Design one gripping lever of a robot's sprue gripper. Its pivot is the datum: u points away from the opposite jaw, v towards the tip. It rocks on a Ø4.97 pin in a slot 13 mm wide, from 12.5° open to 2° past parallel. At u = 3.1, v = -17.8 it carries a ball bearing, 13 × 5 mm with a Ø6.9 inner ring, on a Ø4 h6 dowel 12 mm long. A wedge pushes that bearing with 120 N and must touch nothing else. A Ø8 opening spring presses at v = 11.4 and seats at u = 1.5. The gripping face lies at u = -5 and ends at v = 42.8. It holds plastic sprues of 3 to 12 mm with 60 N at v = 25, or 35 N at the tip. The robot must carry the jaw's weight, and the air is up to 60 °C with plastic dust. 500 a year.

Teeth that bite plastic millions of times need hardening, so I mill the jaw from C45 flat, induction harden the teeth and zinc plate it. It is 12.8 wide, 0.1 clear of the slot on each side.

The face has crossed V grooves, 0.65 deep and 2.2 apart along the jaw, which leave teeth with flat tops 0.26 square. Three Ø6.5 holes with wide countersinks run through it. The back tapers at 10° to 2.8 thick at the tip, following the bending moment. At the middle hole 35 N acts 13.9 mm away, which gives roughly 40 MPa.

The tail is a fork. Two lands 5.1 apart hold the bearing by its inner ring, and a 5.7 wide relief frees the outer ring. The dowel's hole is reamed to 3.97 for a press fit.

The spring sits in a Ø9 pocket with a Ø4 drain through its floor. Between pocket and fork the jaw is hollowed 7 wide to save weight.

CAD program (CadQuery, mm):

```python
"""Plain jaw."""

import math
import cadquery as cq

PIVOT_D = 5
JAW_W, JAW_TIP, JAW_CHAMFER, JAW_CORNER = 12.8, 42.8, 0.3, 0.5
JAW_BOSS_U = -4.1  # inner face beside the pivot
TAIL_BACK_V, TAIL_V = -19.7, -21.7
TAIL_INSIDE = [(5, TAIL_V, 4), (-1.8, TAIL_V, 3), (2.2, -7.5, 5), (JAW_BOSS_U, -2.7, 4)]  # u, v, radius
FORK_W, FORK_V, FORK_LEAD = 5.1, -10, 0.3  # holds the roller by its inner ring
RELIEF_W, RELIEF_V, RELIEF_R = 5.7, -16.6, 2.6  # frees the outer ring, and leaves a land round the axle
HOLLOW_W, HOLLOW_FROM, HOLLOW_TO, HOLLOW_WALL = 7, -13, 5.5, 1.6  # lightens the jaw from its inner side
AXLE_U = 3.1
AXLE_V = -17.8
AXLE_HOLE_D = 3.97  # reamed under size for the h6 dowel, on which the roller is a push fit
HOLE_CHAMFER = 0.3
SEAT_V, SEAT_D, SEAT_U, SEAT_CHAMFER = 11.4, 9, 1.5, 0.4  # pocket of the opening spring
KNURL_PITCH, KNURL_DEPTH, KNURL_V = 2.2, 0.65, 41.8  # diamond knurl of 90 degree grooves; a row of flat-topped teeth lies at KNURL_V
FACE_U, FACE_END_V, FACE_RAMP_V = -5, 14, 11.5
BACK_TIP_U, BACK_TAPER = -2.2, 10
CUP_V, CUP_PITCH, CUP_COUNT = 19.9, 9, 3
CUP_HOLE_D, CUP_D = 6.5, 12.2
DRAIN_D = 4  # through the floor of the spring pocket


def cos(degrees):
    return math.cos(math.radians(degrees))


def tan(degrees):
    return math.tan(math.radians(degrees))


CUP_VS = [CUP_V + k * CUP_PITCH for k in range(CUP_COUNT)]


def front(y):
    """A plane across the pivots, looking out of the front; its coordinates are x and z."""
    return cq.Plane(origin=(0, y, 0), xDir=(1, 0, 0), normal=(0, -1, 0))


def rear(y):
    """The same, looking out of the rear; its coordinates are -x and z."""
    return cq.Plane(origin=(0, y, 0), xDir=(-1, 0, 0), normal=(0, 1, 0))


def inner(u):
    """A plane on a jaw, looking at the other jaw; its coordinates are v and y."""
    return cq.Plane(origin=(u, 0, 0), xDir=(0, 0, 1), normal=(-1, 0, 0))


def rounded(corners):
    """A face through corners (x, y, radius)."""
    points = [corner[:2] for corner in corners]
    outline = cq.Sketch().polygon(points + points[:1])
    for x, y, radius in corners:
        outline = outline.reset().vertices(cq.selectors.NearestToPointSelector((x, y, 0))).fillet(radius)
    return outline.reset()


def knurl_offsets(v_from):
    """Where the grooves of one hand cross the jaw's middle line."""
    reach = JAW_W / 2 + KNURL_DEPTH
    first = KNURL_V
    return [first + k * KNURL_PITCH for k in range(math.ceil((v_from - reach - first) / KNURL_PITCH), math.floor((JAW_TIP + reach - first) / KNURL_PITCH) + 1)]


def knurl(face_u, v_from, hand):
    """The V grooves of one hand, at 45 degrees across a gripping face."""
    grooves = cq.Workplane(cq.Plane(origin=(face_u, 0, 0), xDir=(0, -hand, 1), normal=(0, 1, hand)))
    for v in knurl_offsets(v_from):
        at, rise = v * cos(45), KNURL_DEPTH + 0.05
        grooves = grooves.polyline([(at, KNURL_DEPTH), (at - rise, KNURL_DEPTH - rise), (at + rise, KNURL_DEPTH - rise)]).close()
    return grooves.extrude(JAW_TIP, both=True)


def back_u(v):
    """The plain jaw's tapered back."""
    return BACK_TIP_U + (JAW_TIP - v) * tan(BACK_TAPER)


PLAIN_OUTLINE = [(FACE_U, JAW_TIP, JAW_CORNER), (BACK_TIP_U, JAW_TIP, JAW_CORNER), (back_u(TAIL_BACK_V), TAIL_BACK_V, JAW_CORNER), *TAIL_INSIDE,
                 (JAW_BOSS_U, FACE_RAMP_V, 5), (FACE_U, FACE_END_V, JAW_CORNER)]
PLAIN_FLOOR_U = round(back_u(HOLLOW_TO - HOLLOW_W / 2) - HOLLOW_WALL, 1)


def lever(outline, floor_u, mouth_u):
    """The jaw before its gripping face is cut: the chamfered blank, pivot bore, roller fork, hollow and spring pocket. mouth_u: the jaw's back beside the axle."""
    jaw = cq.Workplane(front(JAW_W / 2)).placeSketch(rounded(outline)).extrude(JAW_W)
    jaw = jaw.faces("|Y").edges().chamfer(JAW_CHAMFER)
    for plane, way in ((front(-JAW_W / 2), 1), (rear(JAW_W / 2), -1)):
        jaw = (
            jaw.copyWorkplane(cq.Workplane(plane))
            .pushPoints([(0, 0)])
            .cskHole(PIVOT_D, PIVOT_D + 2 * HOLE_CHAMFER, 90, JAW_W)
            .pushPoints([(way * AXLE_U, AXLE_V)])
            .cskHole(AXLE_HOLE_D, AXLE_HOLE_D + 2 * HOLE_CHAMFER, 90, JAW_W)
        )
    fork = cq.Workplane("XY", origin=(0, 0, FORK_V + TAIL_V)).box(JAW_TIP, FORK_W, -TAIL_V, centered=(True, True, False))
    relief = (  # beside the roller's outer ring
        cq.Workplane("XY", origin=(0, 0, (RELIEF_V + FORK_V) / 2))
        .box(2 * JAW_W, RELIEF_W, FORK_V - RELIEF_V)
        .edges("|X")
        .fillet(RELIEF_R)
    )
    apex_u = mouth_u - FORK_W / 2 - FORK_LEAD
    lead_in = (  # the roller's lead-in
        cq.Workplane("XY", origin=(0, 0, TAIL_V))
        .polyline([(apex_u, 0), (apex_u + FORK_W, -FORK_W), (apex_u + FORK_W, FORK_W)])
        .close()
        .extrude(RELIEF_V + RELIEF_R - TAIL_V)
    )
    hollow = (
        cq.Workplane(inner(floor_u))
        .center((HOLLOW_FROM + HOLLOW_TO) / 2, 0)
        .slot2D(HOLLOW_TO - HOLLOW_FROM, HOLLOW_W)
        .extrude(JAW_W)
    )
    return (
        jaw.cut(fork)
        .cut(relief)
        .cut(lead_in)
        .cut(hollow)
        .copyWorkplane(cq.Workplane(inner(FACE_U)))
        .pushPoints([(SEAT_V, 0)])
        .cskHole(SEAT_D, SEAT_D + 2 * (SEAT_CHAMFER + JAW_BOSS_U - FACE_U), 90, SEAT_U - FACE_U)
    )


jaw = (
    lever(PLAIN_OUTLINE, PLAIN_FLOOR_U, back_u(AXLE_V))
    .copyWorkplane(cq.Workplane(inner(FACE_U)))
    .pushPoints([(v, 0) for v in CUP_VS])
    .cskHole(CUP_HOLE_D, CUP_D, 90, JAW_W)
    .pushPoints([(SEAT_V, 0)])
    .hole(DRAIN_D, JAW_W)
)
for hand in (1, -1):
    jaw = jaw.cut(knurl(FACE_U, FACE_RAMP_V, hand))

result = jaw
```
